- Floating housing for a robot vacuum's sweeping roller; it follows the floor and passes the dirt rearward. Datum: x from the robot's middle, y forward from the roller's axis, z from the floor.
- Roller: axis z 19, tip radius 20, x −77.5 to 82.5. Its end discs, 24 mm across, reach x −79.5 and 84.5. It drops in from below.
- Right end: bearing carrier 11.9 mm square, x 86 to 91.5.
- Left end: gear unit against a face at x −85, with an 11 mm spigot on the axis and 2.2 mm screws at (y −13.5, z 14) and (16.6, 19). Its motor, 27.7 mm across, lies over the housing as far as x −47, with its axis at y 19, z 50.5.
- Pivot: y 50, z 25, in upright slots 5.4 wide, in walls at x ±64 to ±67.5.
- Swing: 6° up, to a ceiling at z 51, which reaches left only to x −40, so that the motor rises beside it; 2° down, to an edge at y 28, z 19.2.
- Rubber collar at the rear: opening 44.8 × 16.8 with round ends, middle z 31; the housing's mouth lies at y −26.5.
- A skid frame, whose top lies at z 6, clips on from below at x −45 and 49, y ±24, catching at z 16.
- A jam drags with 12 N. Yearly need: 200,000.

The deck should be light, since most of its weight rides on the floor, and it has to guide air closely round the roller. I mould it in ABS with 2 mm walls, save for the drive end, which is 4.5 mm thick and takes the gear unit's screws.

An arch of 20.5 mm radius leaves 0.5 mm over the tips. Its legs are drafted and open downward, so the mould's core leaves the way the roller does.

The throat leaves the arch at the rear. Its wall grows from 1.4 mm at the mouth to about 1.6 mm at the arch, and it has a 0.6 mm bead, sloped on both sides, which the rubber collar stretches over and sits behind. One slide forms the throat and another the drive end.

Two arms, 3.4 mm thick, reach forward to 5 mm pivot pins moulded on their outer faces. The arms' undersides meet the lower stop. A small post on the arch, up to z 45.7, meets the ceiling at 6°.

The bearing's pocket is square, so the carrier can't turn, and narrows upward to about 0.1 mm of play a side. Ledges at z 16 take the frame's clips.

The model, in build123d:

```python
"""Brush deck. The roller's axis lies at y 5 here, so every y is 5 more than in the brief."""

from math import cos, radians, sin, tan
from build123d import *

SIDES = (1, -1)  # right, left
DRAFT, SLIM = 1, 0.6  # mould draft: usual, and on tall walls
WALL = 2
SMALL = (2.2, 1.7, 2.5, 4.6)
ROLLER_Y = 5
ROLLER_R = 19
CHAMBER_X, CHAMBER_R, DECK_LOW_Z = (-80.5, 85.5), 20.5, 6
DECK_PIVOT_Y = 55
DECK_PIVOT_Z = 25
DECK_ARM_X = 62
DECK_ARM_Z = 20
DECK_LIFT = 6
THROAT_X, THROAT_H, THROAT_Z, THROAT_Y, THROAT_WALL, THROAT_BEAD = 21, 7, 31, -21.5, 1.6, 0.6  # half width, half height, middle, mouth
GUARD_HOOKS = (-45, 49)
GUARD_CATCH_Z = 16
DRIVE_X = -85
DRIVE_EARS = [(13.5, -5), (-16.6, 0)]
LIDAR_Z = 51


def polar(r, angle, at=(0, 0)):
    return at[0] + r * cos(radians(angle)), at[1] + r * sin(radians(angle))


def lean(height, draft=SLIM):
    """How far a drafted face moves in over that height."""
    return abs(height) * tan(radians(draft))


def rect(x0, x1, y0, y1, r=0):
    with BuildSketch() as s:
        with Locations(((x0 + x1) / 2, (y0 + y1) / 2)):
            RectangleRounded(abs(x1 - x0), abs(y1 - y0), r) if r else Rectangle(abs(x1 - x0), abs(y1 - y0))
    return s.sketch


def discs(d, points=((0, 0),)):
    with BuildSketch() as s:
        with Locations(*points):
            Circle(d / 2)
    return s.sketch


def slot(length, width, at=(0, 0), angle=0):
    with BuildSketch() as s:
        with Locations(at):
            SlotOverall(length, width, rotation=angle)
    return s.sketch


def both_sides(sketch):
    return Sketch([*sketch.faces(), *sketch.mirror(Plane.YZ).faces()])


def prism(sketch, z0, z1, draft=DRAFT, on=Plane.XY):
    """The sketch drawn from z0 to z1, narrowing by the draft."""
    start, way, out = on.offset(z0), on.z_dir * (z1 - z0), []
    for face in sketch.faces():
        solid = Solid.extrude(start * face, way)
        sides = [f for f in solid.faces() if abs(f.normal_at().dot(on.z_dir)) < 0.5]
        out.append(solid.draft(sides, Plane(start.origin, z_dir=way), draft) if draft else solid)
    return Part(out)


def draw(sketch, z0, z1, draft=DRAFT, on=Plane.XY):
    add(prism(sketch, z0, z1, draft, on))


def sink(sketch, z0, z1, draft=DRAFT, on=Plane.XY):
    add(prism(sketch, z0, z1, draft, on), mode=Mode.SUBTRACT)


def bore(d, points, z0, z1, on=Plane.XY):
    sink(discs(d, points), z0, z1, 0, on)


DRIVE = Plane((DRIVE_X, ROLLER_Y, ROLLER_R), x_dir=(0, -1, 0), z_dir=(-1, 0, 0))
GUARD_HOOK_PLACES = [Location((x, ROLLER_Y + s * (CHAMBER_R + WALL + 1.3), 0), (0, 0, -90 * s)) for s in SIDES for x in GUARD_HOOKS]


def round_throat(grow=0):
    return slot(2 * (THROAT_X + grow), 2 * (THROAT_H + grow))


def along_throat(grow, y0, y1, draft=0):
    return prism(Pos(0, THROAT_Z) * round_throat(grow), -y0, -y1, draft, Plane.XZ)


def arch_section(r):
    """The roller chamber seen from its end: an arch on drafted legs."""
    a, b = polar(r, DRAFT, (ROLLER_Y, ROLLER_R)), polar(r, 180 - DRAFT, (ROLLER_Y, ROLLER_R))
    spread = lean(a[1] - DECK_LOW_Z, DRAFT)
    with BuildSketch() as s:
        with BuildLine():
            ThreePointArc(a, (ROLLER_Y, ROLLER_R + r), b)
            Polyline(b, (b[0] - spread, DECK_LOW_Z), (a[0] + spread, DECK_LOW_Z), a)
        make_face()
    return s.sketch


def deck_arms():
    return both_sides(rect(DECK_ARM_X - 1.7, DECK_ARM_X + 1.7, ROLLER_Y + CHAMBER_R + 0.6, DECK_PIVOT_Y + 3.5))


def throat_passage():
    return along_throat(0.2, THROAT_Y, 0, SLIM)


def drive_pilots():
    return prism(discs(SMALL[1] + 0.08, DRIVE_EARS), 1, -5, SLIM, DRIVE)


(x0, x1), outer = CHAMBER_X, CHAMBER_R + WALL
vault = lambda r, a, b: prism(arch_section(r), -100, 100, 0, Plane.YZ) & prism(rect(a, b, -50, 50), DECK_LOW_Z, 60, SLIM)
lift = radians(DECK_LIFT)
stop_z = DECK_PIVOT_Z + (LIDAR_Z - DECK_PIVOT_Z - (DECK_PIVOT_Y - ROLLER_Y + 2) * sin(lift)) / cos(lift)  # meets the ceiling at full lift
with BuildPart() as p:
    add(vault(outer, DRIVE_X, x1 + WALL))
    crest = THROAT_Y + THROAT_BEAD  # the rubber collar lies behind this bead
    add(along_throat(THROAT_WALL, crest, ROLLER_Y))
    add([along_throat(THROAT_WALL + THROAT_BEAD, crest, crest + s * THROAT_BEAD, 45) for s in SIDES])
    web = THROAT_X + THROAT_WALL + 0.7  # fills the corner between throat and vault
    add(prism(rect(-web, web, -30, ROLLER_Y), DECK_LOW_Z, THROAT_Z, SLIM) & prism(rect(-30, 30, ROLLER_Y - outer - 0.6, 30), THROAT_Z, DECK_LOW_Z, SLIM))
    draw(deck_arms(), DECK_ARM_Z, DECK_PIVOT_Z + 5)
    for s in SIDES:
        draw(discs(5, [(DECK_PIVOT_Y, DECK_PIVOT_Z)]), s * DECK_ARM_X, s * (DECK_ARM_X + 6), 0, Plane.YZ)
    draw(rect(x1, x1 + 8.2, ROLLER_Y - 8.2, ROLLER_Y + 8.2), DECK_LOW_Z, ROLLER_R + 8.1, SLIM)
    draw(rect(-26, -23, ROLLER_Y - 2, ROLLER_Y + 2), ROLLER_R + CHAMBER_R + 1, stop_z)
    add([place * prism(rect(0.1, 2, -6, 6), DECK_LOW_Z, GUARD_CATCH_Z + 0.1, SLIM) for place in GUARD_HOOK_PLACES])
    add(vault(CHAMBER_R, x0, x1), mode=Mode.SUBTRACT)
    add(throat_passage(), mode=Mode.SUBTRACT)
    sink(rect(x1 - 2, x1 + 6.3, ROLLER_Y - 6.25, ROLLER_Y + 6.25), DECK_LOW_Z, ROLLER_R + 6, SLIM)
    bore(11.2, [(0, 0)], 1, -5, DRIVE)
    add(drive_pilots(), mode=Mode.SUBTRACT)

result = p.part
```
